Two 2.5-inch drives are carried in this part, which is lowered into a fixed bracket. 20,000 a year. Lengths are from the lever's pivot, positive away from the connectors; heights from the bracket's plate.

- Drives: SFF-8201, to 70.1 mm wide, 7 to 15 mm high, 250 g, slid in from the positive end; cases earthed.
- Grommets: 5.4 mm hole in a 1 mm panel, 1.2 mm inner flange. M3 shoulder screws hold the drives in them: shoulder 4 x 3.1 mm, head 7 x 0.8 mm.
- Bracket: walls 79.6 apart inside; their ends toward the connectors, at -10.3 on the near side (the right, seen from the positive end) and -50.8 on the far side, turn in to 75.3 apart; end wall at 54. Allow 0.25 mm play. It must not seat turned round.
- Locating pilots: 3 mm, length 0, height 10, tips 72.2 apart.
- Earthing strips clip on both ends of the floor, 0.8 high when squeezed.
- Pivot posts: 5.4 mm holes, height 31. Stop pins: 2.6 mm holes at 8, height 34.4.
- Cover above: inner face at 38. Its flanges lie outside the walls and are riveted to them through 2.6 mm holes, height 33.4, at -43.3, 22.6 and 47.3 on the near side and -43.3, 29 and 47.3 on the far side.
- Shock: 130 N, shared by the pivots.
- Air flows lengthwise.

Everything here hangs on two side walls and a floor, so the cage is a channel of 1 mm DX51D from a progressive die. It is drawn inverted, with the floor on top.

The walls are 74.8 mm over their faces. That puts the grommets' inner flanges 70.4 mm apart, for a 70.1 mm drive. A slot beside each seat lets the grommet be worked in. One drive slides in on two ribs in the floor, the other on six lanced ledges, up to end flanges that leave 67.2 mm open for the connectors.

Rubber insulates, so a tongue cut from each wall is bent in 2.1° and touches its drive with a dimple.

Flared slots narrow to 3.3 mm round the 3 mm pilots and stop the cage 0.4 mm past home. Pads 2.15 mm high fill the gap to the bracket's walls; a third one blocks a cage that is turned round. A 70 x 33 mm window lightens the floor and passes air.

The model, in CadQuery:

```python
"""Cage, drawn upside down: the lever's pivot is at x = -2, and heights run down from the bracket's plate at z = 42. The near side is at -y."""

from math import cos, radians, sin, sqrt
import cadquery as cq

T = 1
BEND_R = 0.8
BEND = BEND_R + T  # what a square bend takes of each leg
ROOF = 41.2
SIDES = (-1, 1)  # near and far
DRIVE_PITCH, DRIVE_END, DRIVE_BASE = 76.6, 14, 3
DRIVE_HOLE_Z = (16.5, 35.5)
SEAT_GAP = 0.25  # the screws' shoulders lift a drive so far off its seats and stops, and it then hangs in rubber
GROMMETS = [(side * DRIVE_PITCH / 2, z) for side in SIDES for z in DRIVE_HOLE_Z]
GROMMET_SEAT = 5.4
KEYWAY_W, KEYWAY_STEP = 3.4, 3.1  # the slot by which a grommet is worked into its seat
BRACKET_HALF = 40.8  # the drive screws' heads pass 1 inside the walls
GUIDE_Y = 37.65
CAGE_HALF, CAGE_X, CAGE_FOOT = 37.4, (-51.4, 50), 4.8
STOP_X, STOP_Y, STOP_TOP = -DRIVE_PITCH / 2 - DRIVE_END - SEAT_GAP - T, 33.6, 38.4  # flanges that the drives slide up to
CAGE_WINDOW, CAGE_WINDOW_X, CAGE_WINDOW_R = (70, 33), -1, 5
LEDGE_X, LEDGE_W, LEDGE_L, LEDGE_RAMP = (-23, 8, 45.5), 3, 3.6, 20  # one drive slides in on lanced ledges
LEDGE_Z = DRIVE_HOLE_Z[0] + DRIVE_BASE + SEAT_GAP + (LEDGE_W * sin(radians(LEDGE_RAMP)) + T * cos(radians(LEDGE_RAMP))) / 2
RAIL, RAILS = (86, 1.5), [(1, side * 31.5) for side in SIDES]  # the other on two ribs in the roof
RAIL_H = ROOF - T - DRIVE_HOLE_Z[1] - DRIVE_BASE - SEAT_GAP
FORK_W, FORK_MOUTH, FORK_Y, FORK_THROAT, OVERTRAVEL = 3.3, 12, 35.2, 33, 0.4
PADS, PAD, PAD_Z = [(-1, 46), (1, 46), (1, 7.8)], (6, 1.8), 32.5
PAD_H = BRACKET_HALF - T - GUIDE_Y
TONGUES = [(1, 18, 37, 0, (27, 22.5)), (-1, 31, 34, -90, (24,))]  # side, root, turn, and the dimples from the root
TONGUE_W, TONGUE_NECK, TONGUE_SLIT, TONGUE_ANGLE = 4.6, 0.6, 1, 2.1
DIMPLE_D, DIMPLE_H = 1, 1
RIVET_HOLE = 2.6
RIVET_Z = 8.6
RIVET_X = {-1: (-45.3, 20.6, 45.3), 1: (-45.3, 27, 45.3)}  # near and far side
PIVOT_X = -2
PIVOT_Z = 11
CAM_R = 21
CAM_PILOT_D = 3
POST_TAIL = 5.4
STOP_PIN = (8, -3.4)
STUD_TAIL = 2.5
HOLE_PLAY = 0.1


def wall(y):
    """A side wall's plane, with the product's x and z; it faces -y."""
    return cq.Workplane("XZ", origin=(0, y, 0))


def turned(body, angle):
    """The body turned in the plane of the side walls."""
    return body.rotate((0, 0, 0), (0, 1, 0), -angle)


def cage_holes(side):
    """Holes (x, z, diameter) of the pivot post, the stop pin and the rivets in the cage's near (-1) or far (1) wall."""
    stop = (PIVOT_X + STOP_PIN[0], PIVOT_Z + STOP_PIN[1], STUD_TAIL + HOLE_PLAY)
    return [(PIVOT_X, PIVOT_Z, POST_TAIL), stop, *[(x, RIVET_Z, RIVET_HOLE) for x in RIVET_X[side]]]


def emboss(plane, length, width, high):
    """Presses a round-ended form with walls at 45 degrees out of the face that lies in the plane; length and width are its top's."""
    forms = []
    for offset in (0, -T):
        base = cq.Workplane(plane).workplane(offset=offset)
        if length > width:
            base = base.slot2D(length + 2 * high, width + 2 * high)
        else:
            base = base.circle(width / 2 + high)
        forms.append(base.extrude(high, taper=45))
    return forms


def tongue_blank(dimples, margin, top, thickness):
    """An earthing tongue that hangs from the origin, widened by a margin."""
    height = top + dimples[0] + TONGUE_W / 2 + margin
    return (
        cq.Workplane(origin=(0, 0, top - height))
        .box(TONGUE_W + 2 * margin, thickness, height, centered=(True, True, False))
        .edges("|Y and <Z")
        .fillet(TONGUE_W / 2 + margin - 0.01)
    )


def tongue(side, dimples):
    """Earthing tongue with its dimples, bent in from the middle plane of its wall."""
    part = tongue_blank(dimples, 0, 0.2, T)
    for at in dimples:
        plane = cq.Plane(origin=(0, -side * T / 2, -at), xDir=(1, 0, 0), normal=(0, -side, 0))
        boss, hollow = emboss(plane, DIMPLE_D, DIMPLE_D, DIMPLE_H)
        part = part.union(boss).cut(hollow)
    return part.rotate((0, 0, 0), (1, 0, 0), -side * TONGUE_ANGLE)


def fork():
    """Corners (x, z) of a flared slot, from the start of the roof's bend down and up again."""
    half = [(FORK_MOUTH / 2, ROOF - BEND), (FORK_W / 2, FORK_THROAT), (FORK_W / 2, PIVOT_Z + CAM_R - CAM_PILOT_D / 2 - OVERTRAVEL)]
    return [(PIVOT_X + side * u, z) for side in SIDES for u, z in half[::-side]]


y = CAGE_HALF - T / 2

# roof and side walls
channel = cq.Workplane(origin=(CAGE_X[0], 0, CAGE_FOOT))
inside = (
    channel.box(CAGE_X[1] - CAGE_X[0], 2 * (CAGE_HALF - T), ROOF - T - CAGE_FOOT, centered=(False, True, False))
    .edges("|X and >Z")
    .fillet(BEND_R)
)
cage = (
    channel.box(CAGE_X[1] - CAGE_X[0], 2 * CAGE_HALF, ROOF - CAGE_FOOT, centered=(False, True, False))
    .edges("|X and >Z")
    .fillet(BEND)
    .cut(inside)
)
window = (
    cq.Workplane(origin=(CAGE_WINDOW_X, 0, ROOF - T / 2))
    .box(*CAGE_WINDOW, T)
    .edges("|Z")
    .fillet(CAGE_WINDOW_R)
)
cage = cage.cut(window)

# stop flanges
inside = (
    cq.Workplane(origin=(STOP_X + T, STOP_Y, CAGE_FOOT))
    .box(CAGE_X[0] - STOP_X - T, CAGE_HALF - T - STOP_Y, STOP_TOP - CAGE_FOOT, centered=False)
    .edges("|Z and <X and >Y")
    .fillet(BEND_R)
)
flange = (
    cq.Workplane(origin=(STOP_X, STOP_Y, CAGE_FOOT))
    .box(CAGE_X[0] - STOP_X, CAGE_HALF - STOP_Y, STOP_TOP - CAGE_FOOT, centered=False)
    .edges("|Z and <X and >Y")
    .fillet(BEND)
    .cut(inside)
)
cage = cage.union(flange).union(flange.mirror("XZ"))

# openings and ledges of the side walls
reach = y - FORK_Y
for side in SIDES:
    start = wall(side * y + reach)
    slot = start.polyline(fork()).close().extrude(2 * reach).edges("|Y and <Z").fillet(FORK_W / 2 - 0.01)
    mouth = start.center(PIVOT_X, ROOF).rect(FORK_MOUTH, 2 * BEND).extrude(2 * reach)
    cage = cage.cut(slot).cut(mouth)
    for x, at, d in cage_holes(side):
        cage = cage.cut(start.center(x, at).circle(d / 2).extrude(2 * reach))
    cage = cage.cut(start.pushPoints(GROMMETS).circle(GROMMET_SEAT / 2).extrude(2 * reach))
    for x, at in GROMMETS:
        inward = -1 if x > 0 else 1
        keyway = (
            start.center(x + inward * KEYWAY_STEP / 2, at - KEYWAY_STEP / 2)
            .slot2D(KEYWAY_STEP * sqrt(2) + KEYWAY_W, KEYWAY_W, -inward * 45)
            .extrude(2 * reach)
        )
        cage = cage.cut(keyway)
    for x in LEDGE_X:
        opening = cq.Workplane().box(LEDGE_W, 2 * reach, LEDGE_L, centered=(True, True, False))
        ledge = cq.Workplane().box(LEDGE_W, LEDGE_L + T / 2, T)
        cage = cage.cut(turned(opening, LEDGE_RAMP).translate((x, side * y, LEDGE_Z)))
        cage = cage.union(turned(ledge, LEDGE_RAMP).translate((x, side * (CAGE_HALF + y - LEDGE_L) / 2, LEDGE_Z)))

# earthing tongues
for side, x, root, turn, dimples in TONGUES:
    neck = cq.Workplane().box(TONGUE_W, 2 * T, TONGUE_NECK, centered=(True, True, False))
    slit = tongue_blank(dimples, TONGUE_SLIT, TONGUE_NECK, 2 * T).cut(neck)
    cage = cage.cut(turned(slit, turn).translate((x, side * y, root)))
    cage = cage.union(turned(tongue(side, dimples), turn).translate((x, side * y, root)))

rails = [emboss(cq.Plane(origin=(*at, ROOF - T), xDir=(1, 0, 0), normal=(0, 0, -1)), *RAIL, RAIL_H) for at in RAILS]
pads = [emboss(cq.Plane(origin=(x, side * CAGE_HALF, PAD_Z), xDir=(0, 0, 1), normal=(0, side, 0)), *PAD, PAD_H) for side, x in PADS]
for boss, hollow in rails + pads:
    cage = cage.union(boss).cut(hollow)

result = cage
```
